Six round tines of 16 mm lift 25 kg salt bags, and this upright part joins them to the 540 mm wide carrier plate above, 600 a year. Measured down from the plate's underside, each tine's straight leg lies against the part's rear face from 221 to 264 mm and then bends forward beneath it with a centreline radius of 32 mm; the tines stand 102 mm apart, symmetrical about the middle, and a 4 mm rib backs each one up to the plate. Each tine brings 24 N m from its share of the bag and of a press plate's 480 N. The fork shoots back and forth at 600 mm/s, so weight matters, and a fixed plate stands 14 mm ahead of the front face.

The ribs carry the bending, so this part only has to hold the tines' legs and tie the ribs together. A flat 4 mm sheet of 304 does that. It is cut by laser, which makes openings nearly free.

Each tine's 24 N m acts over the 43 mm of leg that touches the sheet, as a couple of about 560 N. The material is needed at the tines and not between them. Ten upright slots, 82 x 58 mm, therefore leave strips along the ribs, 44 mm wide and 37 at the two outer ones, and save 1.3 kg. Five rounded notches from below leave a tongue of about 32 mm for each leg.

The sheet is cut away over its lowest 16 mm, so that it ends at 264 mm, just where the tines start to bend forward. The mill breaks the edges of outline and slots, because hands touch them.

The part in OpenSCAD (millimetres):

```openscad
// Fork wall.

$fn = 96;

fork_plate = [540, 120, 8];
fork_wall_h = 280;
fork_sheet = 4;
fork_window = [82, 58];
fork_window_rows = [-56, -158];
fork_notch = [120, 70];
tines = 6;
tine_pitch = 102;

// upright slot, size = [overall length, width]
module slot(size) {
    hull()
        for (side = [-1, 1])
            translate([0, side * (size[0] - size[1]) / 2])
                circle(d = size[1]);
}

// n copies along x, centred on the origin
module row(n) {
    for (i = [0 : n - 1])
        translate([(i - (n - 1) / 2) * tine_pitch, 0])
            children();
}

linear_extrude(height = fork_sheet)
    difference() {
        translate([-fork_plate[0] / 2, -fork_wall_h])
            square([fork_plate[0], fork_wall_h]);

        for (y = fork_window_rows)
            translate([0, y])
                row(tines - 1)
                    slot(fork_window);

        translate([0, -fork_wall_h]) {
            row(tines - 1)
                slot(fork_notch);
            row(tines)
                square([40, 32], center = true); // the tines' bends pass under it
        }
    }
```
